At the front of a carriage that passes over garment boards, one support holds two sensors and a foam safety bumper. Its datum is the midpoint between two M6 threads, 76 mm apart, in the face of a 31.75 mm square bar, at the bar's mid-height and 83.9 mm above the boards. The sensors are M18 barrels, upright, 22 mm to each side and 32 mm out, and reach 24 mm below their seat to end 25 to 35 mm above the boards. The bumper, 110 mm wide and 20 mm high, hangs by two M6 threads, 38 mm to each side and 59 mm out, at least 25 mm above the boards. It may be pushed back with 210 N. The area is wiped with solvent; 20 are needed yearly.

One bent angle does it: an upright flange on the bar and a shelf 70 mm deep, as wide as the bumper. I use 3.04 mm stainless 304, laser-cut and left bare, because paint would suffer from the solvent and could flake onto shirts.

The shelf's top is 53 mm above the boards. That puts the sensors' ends at 29 mm and the bumper's underside at 30 mm. Two 18.5 mm holes take the sensors, and two 6.6 mm holes in front of them take the bumper's screws from above.

The flange hangs below the bar, so a push on the bumper bends it there. With 210 N acting about 32 mm below the bar's flat face, the moment is 6.7 N m. Over 110 × 3.04 mm that is 40 MPa. The shelf's front corners have a 6 mm radius.

CAD program (FreeCAD, mm):

```python
"""Nose bracket. Its origin lies on the bar's face, 33.9 below the brief's datum and level with the shelf's underside; y runs out from the bar, z up."""

import math

import FreeCAD as App
import Part
from FreeCAD import Vector

SHEET_11 = 3.04
CLEAR = {3: 3.4, 4: 4.5, 5: 5.5, 6: 6.6, 8: 9, 10: 11}  # ISO 273
BAR, BAR_Z0 = 31.75, 868
BAR_Z, BAR_TOP = BAR_Z0 + BAR / 2, BAR_Z0 + BAR
NOSE_W = 110
NOSE_L = 70
NOSE_Z = 850
NOSE_SCREW = 38
EYE_X = 22
EYE_Y = 32
EYE_HOLE = 18.5
BUMPER_Y = 59
BOTH = (-1, 1)


def drilled(shape, d, depth, places, way=Vector(0, 0, 1)):
    return shape.cut([Part.makeCylinder(d / 2, depth, p, way) for p in places])


def bend_radius(t):
    return round(1.3 * t * 2) / 2


def setback(t):
    return bend_radius(t) + t


def bend(x, centre, radius):
    """The quarter arc between shelf and flange, about a centre at y = z = centre."""
    mid = centre - radius * math.sqrt(0.5)
    return Part.Arc(
        Vector(x, centre, centre - radius),
        Vector(x, mid, mid),
        Vector(x, centre - radius, centre),
    ).toShape()


t, back = SHEET_11, setback(SHEET_11)
x0, top = -NOSE_W / 2, BAR_TOP + 6 - NOSE_Z

shelf_end = Part.makePolygon([
    Vector(x0, back, 0),
    Vector(x0, NOSE_L, 0),
    Vector(x0, NOSE_L, t),
    Vector(x0, back, t),
])
flange_end = Part.makePolygon([
    Vector(x0, t, back),
    Vector(x0, t, top),
    Vector(x0, 0, top),
    Vector(x0, 0, back),
])
profile = Part.Wire(shelf_end.Edges + [bend(x0, back, bend_radius(t))] + flange_end.Edges + [bend(x0, back, back)])
bracket = Part.Face(profile).extrude(Vector(NOSE_W, 0, 0))

corners = [
    e for e in bracket.Edges
    if abs(e.CenterOfMass.y - NOSE_L) < 1e-4 and abs(e.CenterOfMass.z - t / 2) < 1e-4
]
bracket = bracket.makeFillet(6, corners)

bracket = drilled(bracket, CLEAR[6], t, [Vector(s * NOSE_SCREW, 0, BAR_Z - NOSE_Z) for s in BOTH], Vector(0, 1, 0))
bracket = drilled(bracket, EYE_HOLE, t, [Vector(s * EYE_X, EYE_Y, 0) for s in BOTH])
bracket = drilled(bracket, CLEAR[6], t, [Vector(s * NOSE_SCREW, BUMPER_Y, 0) for s in BOTH])

result = bracket
Part.show(result)
```
